When a gripper closes on nothing, its piston lands on the cylinder floor with 737 N, and this piece takes the blow, in greased air at 0 to 60 °C. It sits under the piston's lower face, which is the datum, around a spigot 16 mm in diameter and 1.3 mm high, and must hold the piston 2 mm off the floor in a 32 mm bore. Opening air at 5 to 6.9 bar enters through the bore wall just above the floor and has to lift the piston against 182 N of springs and 30 N of seal drag; 1,000 a year are wanted.

A flat ring, die-cut from 2 mm nitrile sheet, needs no mould and tolerates the grease. The spigot centres its 16 mm bore, and it is bonded to the piston.

The outside is 26 mm. That leaves a 3 mm channel to the bore wall for the incoming air, and about 315 mm² of rubber, so 737 N gives 2.3 MPa. I estimate 0.3 mm of squash, to be tested; the spigot touches only after 0.7 mm.

A closed ring would seal against the floor. Air would then act only outside it, on 273 mm², and lift with 189 N at 6.9 bar, against 212 N. The piston would have to wait for air to creep under the rubber. A 3 mm gap cut through one side lets air into the middle, and the lift rises to about 280 N. At 5 bar it is only 205 N, so some air must still creep under; that is to be tested.

The model, in CadQuery:

```python
"""Lower bumper. Origin on the face that lands on the floor; the piston's lower face is at z = 2."""

import cadquery as cq

BORE = 32
LOWER_SPIGOT_D = 16
LOWER_BUMPER = (LOWER_SPIGOT_D, 26)
BUMPER_T = 2
BUMPER_GAP = 3  # lets the opening air inside the lower bumper


def ring(inner_d, outer_d, height):
    return cq.Workplane("XY").circle(outer_d / 2).circle(inner_d / 2).extrude(height)


gap = cq.Workplane("XY").box(BORE, BUMPER_GAP, BUMPER_T, centered=(False, True, False))

result = ring(*LOWER_BUMPER, BUMPER_T).cut(gap)
```
